One shaft carries the rotor of a 1.5 kW router spindle and grips the cutter at its nose. Positions are in mm from the back of the front bearings, positive towards the tail.

- Collet: ISO 15488 ER11, mouth at -52.7, nut thread M14 x 0.75, 10 long.
- A 13 mm spanner holds the shaft between the nut, which ends at -47.7, and the locknut.
- Locknut M15 x 0.75, from -29.5 to -18.
- Bearings, bore 15: -18 to 0 and 129.5 to 147.5. Inner rings are clamped against shoulders.
- Rotor core, bore 18 H6: 23 to 103. Balance rings, bore 18: 13 to 19 and 107 to 113. All go on from the tail.
- Fan, bore 14: 147.5 to 156.5, clamped by an M12 x 1 left-hand nut 7 long.
- Loads: 0.6 N m; 150 N sideways at the mouth; 24,000 rpm.
- Tool run-out at most 0.02.

Run-out and wear decide the material. 42CrMo4 is turned, hardened and tempered tough, then the journals and seats are ground between centres. The collet taper is ground last, after the rotor is shrunk on, with the shaft running on its journals, so the tool follows the bearings.

Diameters fall from a 20 mm collar towards both ends, so every piece slides on from its own side. The collar's two faces stop the front bearings and the first balance ring. The rotor seat is 18.03 mm, a shrink fit in 18 H6. Behind it a 17.5 mm waist forms the shoulder for the rear bearings. The journals are 15.005 mm, and the rear one ends 0.5 mm early so that the fan's hub clamps the rings.

Strength is ample. Even with the whole side force taken at the collar, the 14.6 mm grinding relief sees 150 x 52.7 / 306 = 26 MPa.

The socket has the standard 8 degree taper from 11 mm, then a 7.2 mm bore to 24 mm depth for longer shanks. Two flats, 8 mm long, take the spanner.

The model, in CadQuery:

```python
"""Shaft."""

from math import radians, tan
import cadquery as cq

BRG_BORE = 15
BRG_W = 9
FRONT_BRG_X = -2 * BRG_W
REAR_BRG_X = 129.5
RELIEF = 1.5
BREAK = 0.5
CORE_X = 23
CORE_L = 80
ROTOR_BORE = 18
END_RING_L = 4
BALANCE_L = 6
BALANCE_X = (CORE_X - END_RING_L - BALANCE_L, CORE_X + CORE_L + END_RING_L)
TIP_X = -59
ER = 11
ER_GAUGE = 6.3
ER_THREAD = 14
TAPER = 2 * tan(radians(8))
MOUTH_X, NOSE_THREAD_L, SOCKET_D, SOCKET_L = TIP_X + ER_GAUGE, 10, 7.2, 24
FLATS_AF, FLATS_X, FLATS_L = 13, -36.6, 8
LOCK_X, LOCK_THREAD, REAR_THREAD, SHAFT_END = -29.5, 15, 12, 164  # M15 x 0.75 and M12 x 1 left
FAN_BORE, FAN_SEAT_END = 14, 154.5
JOURNAL_D, ROTOR_SEAT_D, COLLAR_D, WAIST_D = BRG_BORE + 0.005, ROTOR_BORE + 0.03, 20, 17.5  # journals k5
FAN_X, FAN_SEAT_D = REAR_BRG_X + 2 * BRG_W, FAN_BORE - 0.005
SEAT_END, JOURNAL_END = BALANCE_X[1] + BALANCE_L + BREAK, FAN_X - BREAK
SHAFT_NOSE = [(MOUTH_X, ER_THREAD - 1), (MOUTH_X + BREAK, ER_THREAD), (LOCK_X - BREAK, ER_THREAD), (LOCK_X, LOCK_THREAD),
              (FRONT_BRG_X - BREAK, LOCK_THREAD), (FRONT_BRG_X, JOURNAL_D), (0, JOURNAL_D), (0, COLLAR_D)]
SHAFT_TAIL = [(BALANCE_X[0], COLLAR_D), (BALANCE_X[0], ROTOR_SEAT_D), (SEAT_END, ROTOR_SEAT_D), (SEAT_END + 1, WAIST_D),
              (REAR_BRG_X, WAIST_D), (REAR_BRG_X, JOURNAL_D), (JOURNAL_END - BREAK, JOURNAL_D), (JOURNAL_END, FAN_SEAT_D),
              (FAN_SEAT_END - BREAK, FAN_SEAT_D), (FAN_SEAT_END, FAN_BORE - BREAK),
              (FAN_SEAT_END, REAR_THREAD), (SHAFT_END - 0.7, REAR_THREAD), (SHAFT_END, REAR_THREAD - 1.4)]
SHAFT_RELIEFS = [(MOUTH_X + NOSE_THREAD_L, 12.9), (FRONT_BRG_X - 1, 13.9), (-RELIEF, 14.6), (BALANCE_X[0], 17.6), (REAR_BRG_X, 14.6), (FAN_SEAT_END, 10.6)]
SOCKET = [(MOUTH_X, ER), (MOUTH_X + (ER - SOCKET_D) / TAPER, SOCKET_D)]


def ring(d, bore, start, length):
    return cq.Workplane("YZ", origin=(start, 0, 0)).circle(d / 2).circle(bore / 2).extrude(length)


socket_end = MOUTH_X + SOCKET_L
profile = [*SHAFT_NOSE, *SHAFT_TAIL, (SHAFT_END, 0), (socket_end, 0), (socket_end, SOCKET_D), *SOCKET[::-1]]
shaft = (
    cq.Workplane("XY")
    .polyline([(x, d / 2) for x, d in profile])
    .close()
    .revolve(360, (0, 0, 0), (1, 0, 0))
)

for x, d in SHAFT_RELIEFS:
    shaft = shaft.cut(ring(COLLAR_D, d, x, RELIEF))

flats = (
    cq.Workplane("XY")
    .pushPoints([(FLATS_X, -(FLATS_AF + 2) / 2), (FLATS_X, (FLATS_AF + 2) / 2)])
    .box(FLATS_L, 2, ER_THREAD)
)

result = shaft.cut(flats)
```
